This part is the pivot on which one folding rotor blade of a drone swings, and it must come out in the field with one hand tool. Heights are from the motor bell's top face.

- The aluminium bell has a 10 mm seat down to -4 mm, then an M6 thread that ends at -14 mm. The motor's fixed windings lie just below, so nothing may stand out there.
- The blade's eye, bored 10.2 mm, lies between +2.5 and +12.5 mm.
- An aluminium clamp plate, reamed 10 mm, lies from +15.8 to +20.8 mm and must be held down.
- The blade pulls sideways with 4.3 kN at 2,100 rpm.
- Outdoors, in rain and farm chemicals.
- 480,000 a year.

The pull should never reach a thread, so this is a shoulder screw. Its 9.96 mm shank fits both the bell's seat and the clamp, which hold it on either side of the blade. The bell's side takes about 2.3 kN, or 57 MPa on the 4 mm deep seat. Bending in the shank comes to about 170 MPa, well within steel hardened to 34 HRC.

The M6 foot is 10 mm long and ends flush with the bell's underside, clear of the windings. Medium-strength thread locker keeps it from working loose; a hand key still breaks it free, and each refit needs a fresh drop. The 16 mm head bears on the clamp, and its 5 mm hexagon socket takes an ordinary key.

Between thread and shank, a neck 2 mm long is turned down to 4.7 mm, just under the thread's own root of 4.77 mm. The bell's M6 thread starts right at the seat's floor and is only about 5 mm wide inside. A 1 mm neck left as thick as the blank for the thread, 5.35 mm, would jam there and hold the head up to 1 mm off the clamp. The thinner neck slips in, the shank reaches its seat, and 8 mm of thread still grip.

At 480,000 a year, cold heading forms foot, shank, head and socket from wire with almost no waste. The neck is then turned and the thread rolled, and zinc keeps off rust.

The model, in CadQuery:

```python
"""Blade stud. A shoulder screw in double shear: its shank fits bell and clamp, so the thread takes none of the blade's pull. Drawn out, it frees its blade sideways. The bell's top face, from which the brief counts heights, lies at z = 118."""

import math
import cadquery as cq

HUB_TOP = 118
STUD_D = 10
STUD_HEAD = (16, 6)
STUD_KEY = 5
STUD_SEAT, STUD_THREAD, STUD_FOOT = HUB_TOP - 4, 6, 10  # the stud's shank stands 4 deep in the bell
NECK_D, NECK_Z = 4.7, STUD_SEAT - 2  # thinner than the thread's root, so that the shank reaches its seat
WASHER_T = 2.5
EYE_T = 10
CLAMP_T = 5
SPRING_Z, SPRING_GAP = HUB_TOP + 2 * WASHER_T + EYE_T, 0.8  # a disc spring gives the blade its friction
CLAMP_Z = SPRING_Z + SPRING_GAP
STUD_TOP, STUD_SOCKET = CLAMP_Z + CLAMP_T + STUD_HEAD[1], 4


def stud_profile():
    """The headed blank, from its foot up."""
    r, under = STUD_D / 2 - 0.02, CLAMP_Z + CLAMP_T
    return [
        (0, STUD_SEAT - STUD_FOOT),
        (STUD_THREAD / 2, STUD_SEAT - STUD_FOOT),
        (STUD_THREAD / 2, NECK_Z),
        (NECK_D / 2, NECK_Z),  # neck
        (NECK_D / 2, STUD_SEAT),
        (r - 0.3, STUD_SEAT),
        (r, STUD_SEAT + 0.3),
        (r, under),
        (STUD_HEAD[0] / 2, under),
        (STUD_HEAD[0] / 2, STUD_TOP - 0.8),
        (STUD_HEAD[0] / 2 - 0.8, STUD_TOP),
        (0, STUD_TOP),
    ]


stud = cq.Workplane("XZ").polyline(stud_profile()).close().revolve(360, (0, 0), (0, 1))
socket = (
    cq.Workplane("XY", origin=(0, 0, STUD_TOP))
    .polygon(6, STUD_KEY / math.cos(math.radians(30)))
    .extrude(-STUD_SOCKET)
)

result = stud.cut(socket)
```
